This part ties three blocks together under a drone's hub, so that the arms' moments cross it. Datum: aircraft centre, x outward, in mm; everything is mirrored in y.

- The blocks' undersides are level. Each corner block has M5 threads at (157, 160), (232, 149), (238.8, 166.7), (205.5, 199.9) and (245.6, 184.5), and 5 mm dowels at (197.4, 158) and (235.2, 178.3).
- The end block has M5 threads at (388, 29) and (408, 29), and a dowel at (398, 16).
- A 28 mm leg meets each corner block at (180, 171).
- A tub hangs below on 2.9 mm screws at (172, 92), (294, 92) and (350, 46). Its posts, up to 8.4 mm thick, rise at (200, 55), (318, 36), (322, 0) and (358, 0).
- The tub's 3.6 mm walls also rise past the sheet. The rear one fills x = 150 to 153.6, out to y = 132. The outer face of the other runs through (402, 34.3), (402, 122), (298, 122) and (258.5, 189).
- Level with the sheet, a rail ends at x = 150, between y = 150 and 170.

An arm's moment pulls with 3.1 kN. Used outdoors; 600 a year.

The load is a pull in the plane of the blocks' undersides, so a flat sheet does the job. I cut it by laser from 2.5 mm 6061-T6 and anodise it.

The plan is a triangle of 36 mm strips with a block at each corner. Its open middle saves weight and lets the tub's posts through. Where a tub screw's 3.4 mm hole cuts a strip, 32.6 mm is left. Even if one strip took everything, 3,100 / (32.6 × 2.5) is 38 MPa.

Screws in 5.5 mm holes could slip under a load that comes and goes. The dowels therefore fix the blocks, in holes reamed to 5.05 mm. A notch at each rear corner lets the leg reach its block directly, so the sheet isn't squeezed between them. The window's corners are rounded by 10 and 20 mm to keep the stress down.

CAD program (CadQuery, mm):

```python
"""Hub plate."""

import math
import cadquery as cq

SIDE_ROTOR_X, SIDE_ROTOR_Y, SIDE_ANGLE = 480, 855, 69
SIDE_REACH = 632
CLEAR = {3: 3.4, 4: 4.5, 5: 5.5, 6: 6.6, 8: 9.0}
SHANK_SHOULDER = -66
RAIL_W = 20
RAIL_Y = 160
BAY = 150
BOSS_W = 56
BOSS_L = 62
PAD_Y = 186
END_BLOCK_W = 68
END_SCREWS = [(x, y) for x in (388, 408) for y in (-29, 29)]
END_DOWELS = [(398, -16), (398, 16)]
PLATE, PLATE_STRIP, PLATE_REAR_X, PLATE_NECK_X = 2.5, 36, 155, 390
DOWEL_D = 5
DOWEL_PLAY = 0.05
TUB_SCREWS = [(172, 92), (294, 92), (350, 46)]
TUB_TONGUE_X = 416
BULKHEAD_Y = 132
LEG_D = 28
LEG_TOP = (180, 171)


def outline(corners):
    """A closed outline through corners (x, y) or (x, y, radius)."""
    spots = [cq.Vector(*c[:2]) for c in corners]
    path = cq.Workplane("XY")
    for k, corner in enumerate(corners):
        here, radius = spots[k], corner[2] if len(corner) > 2 else 0
        back, on = (spots[k - 1] - here).normalized(), (spots[(k + 1) % len(spots)] - here).normalized()
        half = back.getAngle(on) / 2
        start = here + back * (radius / math.tan(half))
        path = path.lineTo(start.x, start.y) if k else path.moveTo(start.x, start.y)
        if radius:
            middle = here + (back + on).normalized() * (radius * (1 / math.sin(half) - 1))
            end = here + on * (radius / math.tan(half))
            path = path.threePointArc((middle.x, middle.y), (end.x, end.y))
    return path.close()


def both_sides(half):
    """An outline from its half on the +y side."""
    return half + [(c[0], -c[1], *c[2:]) for c in reversed(half)]


# in a hub, on its +y side
SIDE_FOLD = cq.Location((SIDE_ROTOR_X, SIDE_ROTOR_Y, 0), (0, 0, 1), SIDE_ANGLE) * cq.Location((-SIDE_REACH, 0, 0))


def on_boss(along, across):
    """A place in plan on a corner block's boss, measured from the fold."""
    return (SIDE_FOLD * cq.Location((along, across, 0))).toTuple()[0][:2]


BOSS_CORNERS = [on_boss(SHANK_SHOULDER - back, across * BOSS_W / 2) for back, across in ((BOSS_L, 1), (BOSS_L, -1), (0, -1), (0, 1))]
BOSS_SCREW_Y = 21.5
BLOCK_SCREWS = [(157, RAIL_Y), *(on_boss(SHANK_SHOULDER - back, s * BOSS_SCREW_Y) for back, s in ((50, -1), (31, -1), (12, 1)))]
BLOCK_DOWELS = [on_boss(SHANK_SHOULDER - 54, 14), on_boss(SHANK_SHOULDER - 21.5, -14)]
ANTENNA_AT = on_boss(SHANK_SHOULDER - 12, -BOSS_SCREW_Y)


def mirrored(spots):
    return [(x, s * y) for x, y in spots for s in (1, -1)]


HUB_DOWELS = [*mirrored(BLOCK_DOWELS), *END_DOWELS]


def hub_plate():
    """A triangle of three strips, with a block at each corner and the tub's posts in its window."""
    leg_x, leg_y, room, side = *LEG_TOP, LEG_D / 2 + 3, END_BLOCK_W / 2
    neck, boss = cq.Vector(PLATE_NECK_X, side), cq.Vector(*on_boss(SHANK_SHOULDER - 40, -BOSS_W / 2))
    edge = [
        (TUB_TONGUE_X, side, 3),
        (neck.x, neck.y, 6),
        (boss.x, boss.y, 3),
        (*BOSS_CORNERS[2], 2),
        (*BOSS_CORNERS[3], 2),
        (leg_x + room, PAD_Y + 8),
        (leg_x + room, leg_y - room, 15),
        (leg_x - room, leg_y - room, 8),
        (leg_x - room, RAIL_Y + RAIL_W / 2, 2),
        (BAY, RAIL_Y + RAIL_W / 2, 2),
        (BAY, BULKHEAD_Y + 7, 2),
        (PLATE_REAR_X, BULKHEAD_Y + 2, 2),
    ]
    slope = (boss.y - neck.y) / (neck.x - boss.x)
    apex, rear = neck.x + (side - PLATE_STRIP * math.hypot(1, slope)) / slope, PLATE_REAR_X + PLATE_STRIP
    window = outline([(apex, 0, 10), *both_sides([(rear, (apex - rear) * slope, 20)])]).extrude(PLATE)
    return (
        outline(both_sides(edge))
        .extrude(PLATE)
        .cut(window)
        .pushPoints([*END_SCREWS, *mirrored([*BLOCK_SCREWS, ANTENNA_AT])])
        .circle(CLEAR[5] / 2)
        .cutThruAll()
        .pushPoints(mirrored(TUB_SCREWS))
        .circle(CLEAR[3] / 2)
        .cutThruAll()
        .pushPoints(HUB_DOWELS)
        .circle((DOWEL_D + DOWEL_PLAY) / 2)
        .cutThruAll()
    )


result = hub_plate()
```
